- Closes the front of a crop sprayer drone's welded frame and carries the equipment in its nose.
- Datum: the middle of the member, which lies across the drone.
- At each end it meets the flat side of an arm stub 40 mm high that points 52° outward from straight ahead. The stub's side crosses the member's middle line 135 mm from the datum. Top and bottom are flush.
- Hung underneath, on the middle line: a floor at ±110 mm, a pump bracket at ±39, a manifold at ±17.
- On top: an electronics shelf, fixed at ±36 mm across and 7 mm ahead of and behind the middle line.
- Either arm can bend its end of the member by up to 101 N m.
- Outdoors, washed daily.
- 600 pieces a year.

Bending from the arms and a row of fixings above and below both suit a closed box, so I use 30 x 40 x 3 mm section in 6061-T6. It is sawn, drilled in a jig, welded in and then coated with the frame.

The ends are cut 52° from square and lie flat against the stubs. That makes the front face 308 mm long and the rear face 232 mm.

All ten fixings are M3 threads in the 3 mm wall, six below and four above, so nothing has to be held inside the closed tube. Near the shelf's screws two holes weaken the top wall; with about 3,600 mm³ left there, 101 N m gives 28 MPa.

The 30 mm width leaves room for the shelf's two rows of screws, 14 mm apart, on the flat of the top.

CAD program (CadQuery, mm):

```python
"""Front member."""

import math
import cadquery as cq

FRAME_H = 40
FRAME_WALL = 3
RAIL_W = 30
FRONT_MEMBER_X = 256
FRONT_FLOOR_SCREWS = [(175, 155), (212, 155), (256, 110)]
FRONT_X, FRONT_Y, FRONT_HEADING = 608, 618, 52
STUB_W = 40
SHELF_SCREWS = [(FRONT_MEMBER_X + x, y) for x in (-7, 7) for y in (-36, 36)]
MANIFOLD_SCREWS = [(-18, -17), (-18, 17)]
BRACKET_TO_MEMBER = [(FRONT_MEMBER_X, y) for y in (-39, 39)]
BOTH = (1, -1)


def cos(degrees):
    return math.cos(math.radians(degrees))


def tan(degrees):
    return math.tan(math.radians(degrees))


FRONT_HALF = FRONT_Y - (FRONT_X - FRONT_MEMBER_X) * tan(FRONT_HEADING) - STUB_W / 2 / cos(FRONT_HEADING)

from_below = [(s * y, 0) for x, y in FRONT_FLOOR_SCREWS if x == FRONT_MEMBER_X for s in BOTH]
from_below += [(y, 0) for _, y in MANIFOLD_SCREWS + BRACKET_TO_MEMBER]
from_above = [(y, FRONT_MEMBER_X - x) for x, y in SHELF_SCREWS]

half = RAIL_W / 2
miter = half * tan(FRONT_HEADING)

tube = (
    cq.Workplane("XY")
    .polyline([
        (-FRONT_HALF - miter, -half),
        (FRONT_HALF + miter, -half),
        (FRONT_HALF - miter, half),
        (-FRONT_HALF + miter, half),
    ])
    .close()
    .extrude(FRAME_H / 2, both=True)
    .cut(cq.Workplane("XY").box(2 * (FRONT_HALF + 40), RAIL_W - 2 * FRAME_WALL, FRAME_H - 2 * FRAME_WALL))
)

floor_bores = (
    cq.Workplane("XY", origin=(0, 0, -FRAME_H / 2))
    .pushPoints(from_below)
    .circle(3 / 2)
    .extrude(2 * FRAME_WALL)
)
shelf_bores = (
    cq.Workplane("XY", origin=(0, 0, FRAME_H / 2))
    .pushPoints(from_above)
    .circle(3 / 2)
    .extrude(-2 * FRAME_WALL)
)

result = tube.cut(floor_bores).cut(shelf_bores)
```
